Frame of a robot vacuum, between the chassis and the top plate. Datum: floor under the centre, x rearward, z up, mm.

- Stands on the chassis' ledge, radius 160, z 18.5. Screws come from below at (-130, ±63) and (86, ±116), seat z 52.5.
- Guides a lift-out dust bin: x -42.4 to 43.8, y ±92.4, foot at z 36, but at 60.2 ahead of x -16.4. The bin must press rearward on a gasket round its outlet, y ±31, z 43.5 to 59.5.
- The battery's roof, x -3 to 40, y ±72, and its plug's niche, x 15 to 39 and on to y -105, reach z 35.5.
- Dirt enters through a flexible duct, x -41 to -27, y ±32.
- Carries a scanner at (114.5, 0): head 69 across, ears with holes at (74, ±40) and (138, ±48), z 64.
- The bumper's flange slides above it at z 74.1; the top plate rests at 76.5. Its ten snap hooks, 8 wide, at (-135, ±35), (-80, ±120), (44, ±135), (66, ±90) and (122, ±75), catch at z 68.5.
- A lid over the bin turns 100° on pins 4 across, at x -64, z 75, y ±32 to ±37. Its push latch, 8 across, sits at (50.5, -45), z 67.
- Two keys with stems 3.8 across pass at (-111.5, ±16). A sprung cap over the scanner works switches at (72, 0) and (153.5, 0).
- A wall sensor hangs by one screw at (-71.4, 134.2), seat z 58.5. The brush deck, when it lifts, is stopped at (-48, 65), z 48.6.
- Air leaves at the rear; sensors look out in front.
- 100,000 a year.

One piece should place bin, scanner and top plate, so that their errors don't add up. I make it a drum open below, injection moulded in ABS, with 2.5 mm wall and roof.

The bay hangs from the roof and follows the bin's step, with floors at z 36 and 58. A closed floor would meet the battery's roof, so the floor is cut away round it with a 1.5 mm gap. The bin stands on the rim that is left. Four small ramps on the bay's forward faces take up the bin's play at the end of its way down and push it onto the outlet gasket.

A short spigot under the front shelf takes the flexible duct. The scanner's head passes a 71 mm hole, and its ears screw to bosses from below.

The openings for sensors, exhaust and bin outlet all run up from below, so the core forms them without slides. The front one starts at radius 154: from 150 it would also take 0.5 mm off the outer half of the wall sensor's seat, so that the sensor's ear would bear on half a boss and might tilt. The roof ends at z 74, just under the bumper's flange, and narrow rests rise from it to carry the top plate.

The model, in CadQuery:

```python
"""Inner shell. The frame under the top plate, with the bin's bay and the scanner's seat."""

import math
import cadquery as cq

SIDES = (-1, 1)  # left, right
DRAFT, SHUT_OFF = 0.6, 3  # degrees: walls, and steel that shuts on steel
WALL = 2.5
THIN = 2
PILOT = 2.4
BOSS = 6


def polar(r, angle, centre=(0, 0)):
    return centre[0] + r * math.cos(math.radians(angle)), centre[1] + r * math.sin(math.radians(angle))


def both(*points):
    """Each point on the left and on the right."""
    return [(x, s * y) for x, y in points for s in SIDES]


FLANGE_R = 152
OVAL_ANGLE = 118
PLATE_Z = 76.5
HOOKS, HOOK_W, HOOK_Z = both((-135, 35), (-80, 120), (44, 135), (66, 90), (122, 75)), 8, 68.5
LID_HALF = 54.5
LID_R = 109
LID_GAP = 1
LID_PIVOT = (-64, 75)
LID_PIN = 4
LID_ARMS = (14, 32)
LID_NECK = (9.8, 14.2)
LID_TAIL, LID_STOP = 17.5, (5.5, -16.6)  # the tails' reach, and where they meet the shell, from the pivot
LATCH = (50.5, -45)
KEY_X = -111.5
KEY_Y = 16
LAMP_Y = 9
TURRET = (114.5, 0)
COLLAR_R = 45.5
HEAD_R = 34.5
CAP_GUIDES = [polar(42, a) for a in (70, 145, 215, 290)]
CAP_SWITCH, CAP_SWITCH_SEAT, TURRET_FLOOR = (72, 0), 67.2, 70.5  # the front switch feels a press from above
TIP_SWITCH, TIP_SWITCH_SEAT = (153.5, 0), 67  # the rear switch feels a knock from ahead, which tips the cap back
LASER_EARS = both((-40.5, 40), (23.5, 48))
LASER_SEAT = 64
LEDGE_R = 160
LEDGE_TOP = 18.5
SHELL_Z, SHELL_TOP, SHELL_SCREWS, TOWER_TOP = 71.5, 74, both((-130, 63), (86, 116)), 52.5
RECESS_Z, STEP_Z, BAY_Z, BAY_FLOOR_T = 67, 58, 36, 1.6  # floors of the bin bay
BAY_FRONT, BAY_STEP, BAY_REAR, BAY_HALF = -43, -17, 44.4, 93
HATCHES = [(-123, -99, -76, -44), (-93, -66, 40, 67)]  # the shell's own leads are plugged in through these
WALL_SENSOR_R, WALL_SENSOR_SEAT, WALL_SENSOR_EAR = 163, 56.5, 11
WALL_SENSOR_SCREW = polar(WALL_SENSOR_R - WALL_SENSOR_EAR, OVAL_ANGLE)
PACK_X = 18.5
PACK_W = 38
PACK_L = 134
PACK_PLUG = (27, -99)
ROLLER = (-48, 20.2)
HOOD_R = 21.5
DECK_PIVOT = (-95, 22)
DECK_LIFT = 6
MOUTH = (-41, -27, -32, 32)
SPIGOT = 1.6
BIN_PLAY = 0.6
BIN_RIBS = [(BAY_STEP + BIN_PLAY - 0.1, BAY_Z - 1, 60), (BAY_FRONT + BIN_PLAY, STEP_Z - 1, 76)]  # face, foot and y
EXHAUST_TOP = 58
COMBS = [(-75, [(-103, 2.6), (-99, 2.2)], 61), (45, [(-103, 2.6), (-99, 2.2)], 61), (-70, [(90, 2.4)], 64.5)]  # x, y and width of each slot, foot
CENTRE = [(0, 0)]


def oblong(at, w, h):
    """A rectangle's x0, x1, y0, y1."""
    return at[0] - w / 2, at[0] + w / 2, at[1] - h / 2, at[1] + h / 2


def shifted(points, by):
    return [(x + by[0], y + by[1]) for x, y in points]


def lean(height):
    return height * math.tan(math.radians(DRAFT))


def level(z):
    return cq.Workplane("XY", origin=(0, 0, z))


def prisms(plans, start, end, taper=DRAFT, r=0, grown=0):
    """Blocks that have their plan's size at start and narrow toward end."""
    if r:
        r += grown
    work = level(start)
    for x0, x1, y0, y1 in plans:
        work = work.moveTo((x0 + x1) / 2, (y0 + y1) / 2).rect(x1 - x0 + 2 * (grown - r), y1 - y0 + 2 * (grown - r))
    if r:
        work = work.offset2D(r)
    return work.extrude(end - start, taper=taper)


def flares(plans, start, end):
    """Blocks that have their plan's size at start and widen toward end."""
    return prisms(plans, end, start, grown=lean(abs(end - start)))


def pins(d, places, start, end, taper=DRAFT):
    """Round posts or holes that narrow from start toward end."""
    return level(start).pushPoints(places).circle(d / 2).extrude(end - start, taper=taper)


def sector(r0, r1, a0, a1, start, end):
    mid = (a0 + a1) / 2
    return (
        level(start)
        .moveTo(*polar(r1, a0))
        .threePointArc(polar(r1, mid), polar(r1, a1))
        .lineTo(*polar(r0, a1))
        .threePointArc(polar(r0, mid), polar(r0, a0))
        .close()
        .extrude(end - start)
    )


def swung(point, pivot, angle):
    """Where a point comes to when it turns about the pivot."""
    way = math.degrees(math.atan2(point[1] - pivot[1], point[0] - pivot[0]))
    return polar(math.dist(point, pivot), way + angle, pivot)


def skirt_notch(a0, a1):
    """An opening that runs up from the skirt's foot, between two angles."""
    foot, top = LEDGE_TOP - 1, EXHAUST_TOP + 1
    wedge = level(foot).polyline([(0, 0), polar(700, a0), polar(700, a1)]).close().extrude(top - foot, taper=SHUT_OFF)
    return wedge.cut(pins(2 * 156, CENTRE, foot - 1, top + 1, 0))  # clears the wall sensor's boss


def turret_room(start, end, taper=DRAFT, grown=0):
    collar = pins(2 * (COLLAR_R + 5 + grown), [TURRET], start, end, taper)
    return collar.intersect(pins(2 * (FLANGE_R - 4 + grown), CENTRE, start, end, taper))


def at_wall_sensor(tool):
    """Turns a tool from the x axis to the wall sensor's place."""
    return tool.rotate((0, 0, 0), (0, 0, 1), OVAL_ANGLE)


DECK_STOP_Z = swung(ROLLER, DECK_PIVOT, DECK_LIFT)[1] + HOOD_R + THIN

recess = (-LID_HALF - 2, LID_HALF + 2, -99.5, 99.5)
bay = (BAY_FRONT, BAY_REAR, -BAY_HALF, BAY_HALF)
# The battery's room, and the niche in which a finger reaches its plug
pack_rooms = [
    oblong((PACK_X, 0), PACK_W + 0.8, PACK_L + 6),
    (PACK_PLUG[0] - 10, PACK_PLUG[0] + 10, PACK_PLUG[1] - 3.7, -PACK_L / 2),
]
keys, ears, (px, pz) = both((KEY_X, KEY_Y)), shifted(LASER_EARS, TURRET), LID_PIVOT
saddles, step = both((px, LID_ARMS[1] + 2.6)), px + LID_STOP[0] + lean(SHELL_TOP - pz - LID_STOP[1])


def lanes(x0, x1):
    near, far = LID_ARMS[0] - 0.5, LID_ARMS[1] + 0.4
    return [(x0, x1, -far, -near), (x0, x1, near, far)]


wells = (
    (lanes(px - LID_TAIL - 0.8, step), pz - LID_TAIL - 0.6),
    (lanes(px, px + LID_NECK[1] + 0.7), pz - LID_NECK[1] + 0.4),
)
ribs = [oblong((x, 0), 1.5, 2 * math.sqrt((LEDGE_R - 2) ** 2 - x * x)) for x in (-126, -96)]
ribs += [(-96, -57, y - 0.75, y + 0.75) for y in (-20, 20, 70)]
rest_arcs = [(s * a - 8, s * a + 8) for a in (47, 83, 106, 147) for s in SIDES] + [(172, 188)]
rests = [oblong(at, 1.5, 40) for at in both((-62, 62), (60, 48), (-95, 40))]

# A drum, open below
shell = pins(2 * LEDGE_R, CENTRE, LEDGE_TOP, SHELL_TOP)
shell = shell.cut(pins(2 * (LEDGE_R - WALL), CENTRE, LEDGE_TOP, SHELL_Z))

# What hangs from its roof
shell = shell.union(prisms([recess], SHELL_Z, RECESS_Z - THIN, r=4, grown=THIN))
shell = shell.union(
    prisms([bay], RECESS_Z, BAY_Z - BAY_FLOOR_T, r=6, grown=THIN)
    .cut(prisms([(-60, BAY_STEP - THIN, -110, 110)], BAY_Z - 3, STEP_Z - THIN))
)
for plans, floor in wells:
    shell = shell.union(prisms(plans, SHELL_Z, floor - THIN, grown=THIN))
shell = shell.union(prisms([oblong(CAP_SWITCH, 9.4, 16.4)], SHELL_Z, CAP_SWITCH_SEAT - 1.6, 0))
shell = shell.union(prisms([(TIP_SWITCH[0] - 3.7, TIP_SWITCH[0] + 4.2, -8.2, 8.2)], SHELL_Z, TIP_SWITCH_SEAT - 1.6, 0))
shell = shell.union(prisms([MOUTH], STEP_Z - THIN, STEP_Z - THIN - SPIGOT, 8, r=3, grown=1.7))  # the bellows' spigot
for x, slots, foot in COMBS:  # they hold the shell's own leads up while it is lowered
    shell = shell.union(prisms([(x - 0.9, x + 0.9, slots[0][0] - 2.7, slots[-1][0] + 2.5)], SHELL_Z, foot))
    shell = shell.cut(prisms([oblong((x, y), 3, width) for y, width in slots], foot, foot + 3.4))
shell = shell.union(prisms([oblong((ROLLER[0], 65), 8, THIN)], RECESS_Z - THIN, DECK_STOP_Z))  # the deck's upper stop
shell = shell.union(turret_room(SHELL_Z, TURRET_FLOOR - THIN, 0, THIN))
shell = shell.union(pins(BOSS, SHELL_SCREWS, SHELL_Z, TOWER_TOP))
shell = shell.union(pins(BOSS, ears, SHELL_Z, LASER_SEAT))
ear = (WALL_SENSOR_R - WALL_SENSOR_EAR, 0)
shell = shell.union(pins(BOSS, [WALL_SENSOR_SCREW], SHELL_Z, WALL_SENSOR_SEAT))
shell = shell.union(at_wall_sensor(prisms([oblong(ear, 3, 10.8)], SHELL_Z, WALL_SENSOR_SEAT)))
shell = shell.cut(at_wall_sensor(prisms([oblong(ear, 8, 7.2)], WALL_SENSOR_SEAT, WALL_SENSOR_SEAT + THIN, 0)))
shell = shell.union(pins(7.4, keys, SHELL_Z, SHELL_Z - 5))  # the keys' guides
catches = [oblong((x, y - math.copysign(0.7, y)), HOOK_W + 4, 6.2) for x, y in HOOKS]
shell = shell.union(prisms(catches, SHELL_Z, HOOK_Z + 0.05, 0))  # catches of the plate's hooks
for rib in ribs:
    shell = shell.union(prisms([rib], SHELL_Z, SHELL_Z - 3, 0))

# The plate's rests and the lid's saddles
for a0, a1 in rest_arcs:
    shell = shell.union(sector(141, 142.5, a0, a1, SHELL_TOP, PLATE_Z))
shell = shell.union(prisms(rests + [oblong(at, LID_PIN + 7, 4.4) for at in saddles], SHELL_TOP, PLATE_Z, 0))
for s in SIDES:
    shell = shell.cut(
        cq.Workplane("XZ", origin=(0, s * (LID_ARMS[1] - 1), 0))
        .pushPoints([LID_PIVOT])
        .circle((LID_PIN + 0.3) / 2)
        .extrude(-s * 6.5)
    )
shell = shell.cut(prisms([oblong(at, LID_PIN + 0.3, 6) for at in saddles], LID_PIVOT[1], PLATE_Z, 0))

# Rooms for the bin, the lid's hinges and the turret
shell = shell.cut(prisms([recess], SHELL_TOP, RECESS_Z, r=4))
more = LID_GAP - 0.2
shell = shell.cut(
    prisms([(-LID_HALF - more, LID_HALF + more, -LID_R - 5, LID_R + 5)], SHELL_TOP, SHELL_TOP - 1, 0)
    .intersect(pins(2 * (LID_R + more), CENTRE, SHELL_TOP, SHELL_TOP - 1, 0))
)  # the lid dips into this when it is pressed
shell = shell.cut(
    prisms([bay], RECESS_Z, BAY_Z, r=6)
    .cut(prisms([(-60, BAY_STEP, -110, 110)], BAY_Z - 1, STEP_Z))
)
for x, z, y in BIN_RIBS:  # ramps that press the bin onto the outlet gasket at the end of its way down
    for s in SIDES:
        shell = shell.union(
            cq.Workplane("XZ", origin=(0, s * y, 0))
            .polyline([(x - 1.5, z), (x, z), (x - 0.06, z + 5.5), (x - 0.9, z + 9.5), (x - 1.5, z + 9.5)])
            .close()
            .extrude(1, both=True)
        )
for plans, floor in wells:
    shell = shell.cut(prisms(plans, SHELL_TOP, floor))
shell = shell.cut(turret_room(SHELL_TOP, TURRET_FLOOR))
shell = shell.cut(flares([oblong(CAP_SWITCH, 6, 13)], CAP_SWITCH_SEAT, TURRET_FLOOR))
shell = shell.cut(flares([(TIP_SWITCH[0] - 8, TIP_SWITCH[0] + 3, -6.5, 6.5)], TIP_SWITCH_SEAT, SHELL_TOP))

# Openings
shell = shell.cut(skirt_notch(105, 255))  # behind the window
shell = shell.cut(skirt_notch(-39, 39))  # before the vents
shell = shell.cut(prisms([(BAY_REAR - 3.5, BAY_REAR + 5, -42, 42)], BAY_Z - 3, RECESS_Z - THIN, SHUT_OFF))  # the bin's outlet
for room in pack_rooms:  # the battery's roof fills this gap in the bay's floor
    shell = shell.cut(prisms([room], BAY_Z - BAY_FLOOR_T, BAY_Z, r=2, grown=THIN + 1.5))
shell = shell.cut(prisms([MOUTH], STEP_Z - THIN - SPIGOT, STEP_Z, 0, r=3))
shell = shell.cut(prisms(HATCHES, SHELL_Z, SHELL_TOP, 0, r=3))
shell = shell.cut(flares([oblong((x, y - math.copysign(1.1, y)), HOOK_W + 0.4, 2.4) for x, y in HOOKS], SHELL_TOP, HOOK_Z))
shell = shell.cut(pins(2 * HEAD_R + 2, [TURRET], TURRET_FLOOR - 3, SHELL_TOP, 0))
shell = shell.cut(pins(3.5, shifted(CAP_GUIDES, TURRET), TURRET_FLOOR - 3, TURRET_FLOOR, 0))
for place, seat in ((CAP_SWITCH, CAP_SWITCH_SEAT), (TIP_SWITCH, TIP_SWITCH_SEAT)):
    shell = shell.cut(prisms([oblong(place, 2.4, 12)], seat - 1.6, seat, 0))
shell = shell.cut(pins(8.2, [LATCH], RECESS_Z, RECESS_Z - THIN, 0))
shell = shell.cut(pins(4.1, keys, SHELL_Z - 5, SHELL_TOP, 0))
shell = shell.cut(pins(5, both((KEY_X, LAMP_Y)), SHELL_Z, SHELL_TOP, 0))  # the lamps light the keys
for places, mouth in ((SHELL_SCREWS, TOWER_TOP), (ears, LASER_SEAT), ([WALL_SENSOR_SCREW], WALL_SENSOR_SEAT + THIN)):
    shell = shell.cut(pins(PILOT, places, mouth, min(mouth + 16, SHELL_TOP - 1.5)))  # cored holes that narrow from their mouth

result = shell
```
